The wrist carrier holds a robot's tilting wrist body and the motor that tilts it. Origin at the wrist centre; x forward, y along the tilt axis, z up; mm.

- Forearm tube: face at x = −174, spigot 66 × 2.5, eight M4 on 84, 4 mm dowel at z = 41.
- Tilt reducer: seats at y = −48 from outside; nose 54, flange 74 × 15, eight M3 on 67.
- Bearing cap: seats at y = 48 from outside; spigot 60, four M3 on 67.
- Wrist body: 72 wide between them; its tail sweeps a radius of 67.
- Motor: 40 square, 109 long, axis x = −114.6, z = 0, running from y = −48 toward +y. Its plate, 56 × 72 × 4, lies outside on y = −48 and slides 3 mm along x to tighten the belt. Plate screws: M4 at x = −100.6, z = ±29. A belt outside y = −48 joins it to the reducer.
- Zeroing pin: 3 mm, at x = 53.5, z = 0, entering from −y.

Four leads arrive through the tube and need anchoring: a tie saddle hangs under a seat at x = −149, z = 27, on an M4 screw from above with a bonded seal under its head. Two of the leads run on to the wrist body; their connectors lie in a clip on the web at y = 49.5, held by an M4 screw at x = −74, z = −9. Load: 39 N m about y, 177 N at 130 from the axis. Splash; screws in through holes are sealed with threadlocker. 400 a year.

The wrist body needs support on both sides, so this is a fork with a motor bay behind it. I sand-cast it in A356 round one core and mill both cheeks and their bores, then the neck.

The webs between the cheeks' inner and outer faces are about 9 mm thick where the reducer and cap seat. That leaves roughly 2.5 mm beside the 72 mm body. The bay ends at x = −80, which clears the 67 mm sweep by 13.

Outside each web an oval room runs from the tilt axis back past the motor, with 7.5 mm walls up to y = ±78. One room holds the belt, the other the leads. Each has six M4 threads for a flat cover, so belt and leads can be reached without taking the wrist off.

A boss inside the bay, drilled from above, takes the screw that anchors the leads. A small eye at the front of one cheek carries the 3 mm hole for the zeroing pin.

The part in build123d (millimetres):

```python
"""Wrist carrier."""

import functools
import math
from build123d import *

FORE = 509
STOCK = 3  # left on each side in the cored reducer and cap bores; the machined faces have 1.5 to 2
DRAFT = 1.2
LEAD_IN = 0.5
PITCH = {3: 0.5, 4: 0.7, 5: 0.8, 6: 1, 8: 1.25, 10: 1.5, 12: 1.75, 36: 1.5}
CLEARANCE = {3: 3.4, 4: 4.5, 5: 5.5, 6: 6.6, 8: 9, 10: 11, 12: 14}
POINT = 140  # carbide drills
ZERO_PLATE = (18, 10)
FLAT_W, FLAT_R = 13, 6  # width and corner radius of the cut that leaves the flat on the anchor boss
R5 = dict(flange=74, thick=15, pcd=67, n=8, screw=3, nose=54, out=45, high=15, out_pcd=34, out_n=8, out_screw=3, dowel=3, input=32, input_pcd=25.5, input_low=18)  # the tilt reducer
SPIGOT = 3  # depth of the centring recesses
BELT_PITCH = 5
SMALL_TEETH = 20
LARGE_TEETH = 32
J5_BELT_TEETH = 72


def belt_centres(teeth):
    r1, r2 = (n * BELT_PITCH / (2 * math.pi) for n in (SMALL_TEETH, LARGE_TEETH))
    b = teeth * BELT_PITCH - math.pi * (r1 + r2)
    return (b + math.sqrt(b * b - 8 * (r2 - r1) ** 2)) / 4


J5_CENTRES = belt_centres(J5_BELT_TEETH)
ELBOW_FRONT = 140
COLLAR_X = (ELBOW_FRONT + 1, 163)
TUBE_R = 48.5
TUBE_L = 172
TUBE_SPIGOT = 66
FLUTES = 8
FLUTE_PCD = 84
NECK_X = COLLAR_X[1] + TUBE_L - FORE
BAY_X, BAY_HIGH = (-159, -80), 52.5
OVAL_L, OVAL_R, FORK_HALF, CHEEK_Y, WEB_Y = 115, 50.5, 39, 78, 48
OVAL_ROOM_R = 43
COVER_SCREW_R = 42.5
COVER_SCREW_SPAN = 56
EYE_X, EYE_R, EYE_Y, EYE_T, ZERO_PIN_R = 51.5, 7, -44, 8, 53.5
CAP_SPIGOT = 60
SADDLE_Z = 27
LEAD_CLIP_AT = (-74, WEB_Y + 1.5, -9)
UP = (0, 0, 1)
NEAR = (0, -1, 0)
FAR = (0, 1, 0)
FRONT = (1, 0, 0)
REAR = (-1, 0, 0)


def frame(way, x=0, y=0, z=0):
    return Plane((x, y, z), x_dir=(0, 1, 0) if way[0] else (1, 0, 0), z_dir=way).location


def lift(places, z):
    return [p * Pos(0, 0, z) for p in places] if isinstance(places, list) else places * Pos(0, 0, z)


def flip(places, z=0):
    return [flip(p, z) for p in places] if isinstance(places, list) else places * Pos(0, 0, z) * Rot(180, 0, 0)


def ring(at, pcd, n, start=0):
    return [at * Rot(0, 0, start + 360 * k / n) * Pos(pcd / 2, 0, 0) for k in range(n)]


HERE = Location()
J5 = frame(FAR, y=-WEB_Y)  # J5 is the tilt joint; this is its reducer's seat
J5_MOTOR = frame(NEAR, -J5_CENTRES, -WEB_Y, 0)
FEATURES = []


def spun(profile, at=HERE):
    """A body of revolution about z from (r, z) corners; a third number rounds that corner."""
    with BuildPart() as part:
        with BuildSketch(Plane.XZ) as half:
            Polygon(*[p[:2] for p in profile], align=None)
            for p in profile:
                if len(p) > 2:
                    fillet(half.vertices().sort_by_distance((p[0], p[1], 0))[0], p[2])
        revolve(axis=Axis.Z)
    return at * part.part


def rod(at, d, z0, z1, taper=0):
    """A round body from z0 to z1 that loses taper on its radius for each mm."""
    return spun([(0, z0), (d / 2, z0), (d / 2 - taper * abs(z1 - z0), z1), (0, z1)], at)


def slab(shape, at, z0, z1, taper=0):
    """A flat outline drawn out from z0 to z1, with draft."""
    with BuildPart() as part:
        extrude(shape.faces(), amount=abs(z1 - z0), taper=taper)
        if part.part.center().Z * (z1 - z0) < 0:
            mirror(about=Plane.XY, mode=Mode.REPLACE)
    return lift(at, z0) * part.part


def rounded(w, h, r, x=0, y=0):
    with BuildSketch() as shape:
        with Locations((x, y)):
            RectangleRounded(w, h, r) if r else Rectangle(w, h)
    return shape.sketch


def cut(kind, places, tool, **sizes):
    places = places if isinstance(places, list) else [places]
    add([p * tool for p in places], mode=Mode.SUBTRACT)
    FEATURES.append(dict(kind=kind, places=places, **sizes))


def point(d):
    return d / 2 / math.tan(math.radians(POINT / 2))


def faced(at):
    cut("face", at, rod(HERE, 900, 0, 20))


def bored(at, d, depth, above=STOCK + 1, lead=LEAD_IN, fit=True):
    """A round seat with a flat floor and a lead-in; it also clears what stands above its mouth."""
    mouth = [(d / 2, -lead), (d / 2 + lead, 0), (d / 2 + lead, 0.01), (d / 2, 0.01)] if lead else []
    cut("bore", at, spun([(0, -depth), (d / 2, -depth), *mouth, (d / 2, above), (0, above)]), d=d, depth=depth, above=above, lead=lead, fit=fit)


def levelled(at, d, above=STOCK + 1):
    bored(at, d, 0, above, lead=0, fit=False)


def pocketed(at, w, h, r, depth, above=STOCK + 1):
    cut("pocket", at, slab(rounded(w, h, r), HERE, -depth, above), w=w, h=h, r=r, depth=depth, above=above)


def drilled(places, d, depth, above=0):
    cut("drill", places, spun([(0, above), (d / 2, above), (d / 2, -depth), (0, -depth - point(d))]), d=d, depth=depth, above=above)


def reamed(places, d, depth):
    small = d - 0.2
    cut("ream", places, spun([(0, 0), (d / 2, 0), (d / 2, -depth), (small / 2, -depth), (small / 2, -depth - 1), (0, -depth - 1 - point(small))]), d=d, depth=depth, pilot=small, drill=depth + 1)


def tapped(places, m, depth, pitch=None, deep=None):
    pitch = pitch or PITCH[m]
    core, deep = round((m - pitch) * 10 + 0.01) / 10, deep or depth + 2 * pitch
    cut("tap", places, spun([(0, 0), (m / 2, 0), (m / 2, -depth), (core / 2, -depth), (core / 2, -deep), (0, -deep - point(core))]), d=m, depth=depth, pilot=core, drill=deep, pitch=pitch)


def flatted(at, plate=ZERO_PLATE):
    """A flat on a round rim or a boss, cut with the side of an end mill: the frame lies at the flat's near end, and its x points out of the flat."""
    pocketed(at * Pos(FLAT_W / 2, 0, 0), FLAT_W, plate[0] + 2 + 2 * FLAT_R, FLAT_R, plate[1] + 1, above=0.02)


def outline(corners, r=0):
    with BuildSketch() as shape:
        Polygon(*[p[:2] for p in corners], align=None)
        for p in corners:
            if r or len(p) > 2:
                fillet(shape.vertices().sort_by_distance((p[0], p[1], 0))[0], p[2] if len(p) > 2 else r)
    return shape.sketch


def oval(r):
    with BuildSketch() as shape:
        with Locations((-OVAL_L / 2, 0)):
            SlotCenterToCenter(OVAL_L, 2 * r)
    return shape.sketch


SIDE = frame(NEAR)  # outlines in x and z; it is drawn out toward -y


def joint_dowel(at, pcd):
    return [at * Pos(0, pcd / 2, 0)]


def case_holes(at, r):
    return ring(at, r["pcd"], r["n"], 180 / r["n"])


J5_PLATE_HOLES = [J5_MOTOR * Pos(14, s * 29, 0) for s in (-1, 1)]
OVAL_SCREWS = [(COVER_SCREW_R, 0), (-OVAL_L - COVER_SCREW_R, 0), *[(-OVAL_L / 2 + i * COVER_SCREW_SPAN / 2, j * COVER_SCREW_R) for i in (-1, 1) for j in (-1, 1)]]
CHEEKS = [frame(NEAR, y=-CHEEK_Y), frame(FAR, y=CHEEK_Y)]
NECK = frame(FRONT, NECK_X)
ANCHOR_X = BAY_X[0] + 10
ANCHOR, SADDLE = frame(UP, ANCHOR_X, 0, BAY_HIGH + 1.5), frame(UP, ANCHOR_X, 0, SADDLE_Z)
LEAD_CLIP_SEAT = frame(FAR, *LEAD_CLIP_AT)


def flute_holes(at):
    return ring(at, FLUTE_PCD, FLUTES, 180 / FLUTES)


@functools.cache
def carrier_skin():
    rear, front = BAY_X
    with BuildPart() as fork:
        add(slab(oval(OVAL_R), SIDE, -CHEEK_Y - 2, CHEEK_Y + 2))
        add(slab(rounded(400, 2 * FORK_HALF - 1, 0), HERE, 0, 60, -DRAFT) + slab(rounded(400, 2 * FORK_HALF - 1, 0), HERE, 0, -60, -DRAFT), mode=Mode.SUBTRACT)
    with BuildPart() as skin:
        add(fork.part)
        bay = outline([(rear, 0), (rear + 1.2, -BAY_HIGH, 6), (front - 1.2, -BAY_HIGH, 20), (front, 0), (front - 1.2, BAY_HIGH, 20), (rear + 1.2, BAY_HIGH, 6)])
        add(slab(bay, SIDE, -WEB_Y, WEB_Y) & slab(outline([(-WEB_Y + 1, 0), (-WEB_Y + 2.2, -BAY_HIGH - 0.5, 8), (WEB_Y - 2.2, -BAY_HIGH - 0.5, 8), (WEB_Y - 1, 0), (WEB_Y - 2.2, BAY_HIGH + 0.5, 8), (-WEB_Y + 2.2, BAY_HIGH + 0.5, 8)]), frame(FRONT), rear - 1, front + 1))
        add(spun([(0, -2), (TUBE_R, -2), (TUBE_R, 6), (TUBE_R + 2.5, rear - NECK_X + 10), (0, rear - NECK_X + 10)], NECK))
        add(rod(frame(NEAR, EYE_X, EYE_Y), 2 * EYE_R, -EYE_T / 2, EYE_T / 2))
        add(rod(ANCHOR, 11, -4, 1.5, 0.1))
    return skin.part


@functools.cache
def carrier_room():
    """Belt side, cable side and the J5 motor's bay between them"""
    rear, front = BAY_X
    with BuildPart() as room:
        add([slab(oval(OVAL_ROOM_R), SIDE, s * (WEB_Y + 1.5), s * (CHEEK_Y + 3)) for s in (-1, 1)])
        fillet(room.edges().filter_by(lambda e: abs(e.center().Y) < WEB_Y + 2), 2.5)
        add([rod(frame(NEAR, x, 0, z), 10, -CHEEK_Y - 4, CHEEK_Y + 4) for x, z in OVAL_SCREWS], mode=Mode.SUBTRACT)
        add(slab(rounded(front - rear - 15, 2 * BAY_HIGH - 14, 14, (rear + front + 1) / 2), SIDE, 2 - FORK_HALF, FORK_HALF))
        add(slab(rounded(64, 68, 18, -3 - OVAL_L), SIDE, -WEB_Y - 2, 0))
        add(slab(rounded(56, 46, 4, -3 - OVAL_L), SIDE, 0, WEB_Y + 2))
        add(rod(NECK, TUBE_SPIGOT - 10, -3, rear - NECK_X + 12))
        add([rod(SIDE, R5["nose"] - 2 * STOCK, FORK_HALF - 2, WEB_Y + 2), rod(SIDE, CAP_SPIGOT - 2 * STOCK, 2 - FORK_HALF, -WEB_Y - 2)])
        add(rod(SADDLE, 12, 0, BAY_HIGH - SADDLE_Z), mode=Mode.SUBTRACT)
    return room.part


CAP = frame(FAR, y=WEB_Y)
CAP_HOLES = ring(CAP, R5["pcd"], 4, 45)


@functools.cache
def make_wrist_carrier():
    with BuildPart() as carrier:
        add(carrier_skin())
        add(carrier_room(), mode=Mode.SUBTRACT)
        for cheek in CHEEKS:
            faced(cheek)
            tapped([cheek * Pos(x, z, 0) for x, z in OVAL_SCREWS], 4, 10)
        levelled(flip(J5), R5["flange"] + 2, above=CHEEK_Y - WEB_Y + 1)
        bored(flip(J5), R5["nose"], WEB_Y - FORK_HALF + 2, above=0.02)
        tapped(flip(case_holes(J5, R5)), R5["screw"], 13)
        pocketed(J5_MOTOR * Pos(5, 0, 0), 60, 74, 16, 0, above=2)
        tapped(J5_PLATE_HOLES, 4, 13)
        drilled(frame(NEAR, ZERO_PIN_R, EYE_Y - EYE_T / 2), 3, EYE_T + 1, above=1)  # a pin through it finds the wrist body's hole when J5 points straight ahead
        levelled(CAP, R5["flange"] + 2, above=CHEEK_Y - WEB_Y + 1)
        bored(CAP, CAP_SPIGOT, WEB_Y - FORK_HALF + 2, above=0.02)
        tapped(CAP_HOLES, 3, 13)
        tapped(LEAD_CLIP_SEAT, 4, 7)
        faced(flip(NECK))
        bored(flip(NECK), TUBE_SPIGOT, SPIGOT, above=0.02)
        tapped(flip(flute_holes(NECK)), 4, 10)
        reamed(flip(joint_dowel(NECK, FLUTE_PCD - 2)), 4, 6)
        flatted(ANCHOR * frame(REAR, -7) * Rot(0, 0, -90), (12, 13))
        drilled(ANCHOR, CLEARANCE[4], BAY_HIGH - SADDLE_Z + 2.5)
    return carrier.part


result = make_wrist_carrier()
```
